At each end of its stroke a small air cylinder's piston must be stopped softly: 0.025 J a blow, with up to 55 N of thrust behind it. The stop sits in a round seat in the piston group, 1.2 mm deep, with a 7 mm lip and a 7.7 mm groove, 0.7 mm wide, at its floor; its striking face must lie 2 mm above that floor, and a 3.96 mm rod passes through its middle. It meets a flat end wall or a bush face that is flat only from 4.6 to 6.2 mm across, and compressed air must still reach the area inside it when it is seated. With two in each cylinder, 10,000 are needed a year.

The stop has to give under the blow, spring back and stay in its seat without glue. I mould it in TPU.

It is a ring 6.9 mm across and 2 mm high with a 4.3 mm hole, so it clears the rod and stands 0.8 mm out of the seat. A bead at the base, 7.6 mm across and 0.6 mm thick, snaps 0.3 mm a side behind the 7 mm lip. Its lower edge is chamfered.

Four notches, 0.8 mm wide and 0.3 mm deep, cross the striking face and let air in to the middle when the ring is seated. On the narrow bush face about 11 mm² remain in contact, so the thrust alone gives 55 / 11 = 5 MPa. With the blow added I estimate 0.45 mm of compression, to be tested. The mould parts at the top of the bead.

CAD program (FreeCAD, mm):

```python
"""Bumper. Sits on z = 0 and strikes with its notched face."""

import FreeCAD as App
import Part
from FreeCAD import Vector

BREAK = 0.2  # broken edges
BUMPER_OD, BUMPER_ID, BUMPER_T = 6.9, 4.3, 2  # 0.025 J and the full thrust press it in by about 0.45
BEAD_D, BEAD_T = 7.6, 0.6  # snaps 0.3 behind the lip of its seat
NOTCH_W, NOTCH_DEPTH, NOTCHES = 0.8, 0.3, 4  # let air behind a seated bumper


def rims(part, radius, *heights):
    """The circular edges of one radius at the given heights."""
    return [e for e in part.Edges
            if isinstance(e.Curve, Part.Circle) and abs(e.Curve.Radius - radius) < 1e-4
            and any(abs(e.Curve.Center.z - z) < 1e-4 for z in heights)]


bumper = Part.makeCylinder(BUMPER_OD / 2, BUMPER_T)
bumper = bumper.fuse(Part.makeCylinder(BEAD_D / 2, BEAD_T)).removeSplitter()
bumper = bumper.cut(Part.makeCylinder(BUMPER_ID / 2, BUMPER_T + 2, Vector(0, 0, -1)))
bumper = bumper.makeChamfer(BREAK, rims(bumper, BEAD_D / 2, 0))

notch = Part.makeBox(BUMPER_OD / 2, NOTCH_W, NOTCH_DEPTH,
                     Vector(BUMPER_OD / 4, -NOTCH_W / 2, BUMPER_T - NOTCH_DEPTH))
for i in range(NOTCHES):
    bumper = bumper.cut(notch.rotated(Vector(0, 0, 0), Vector(0, 0, 1), 45 + i * 360 / NOTCHES))

result = bumper
Part.show(result)
```
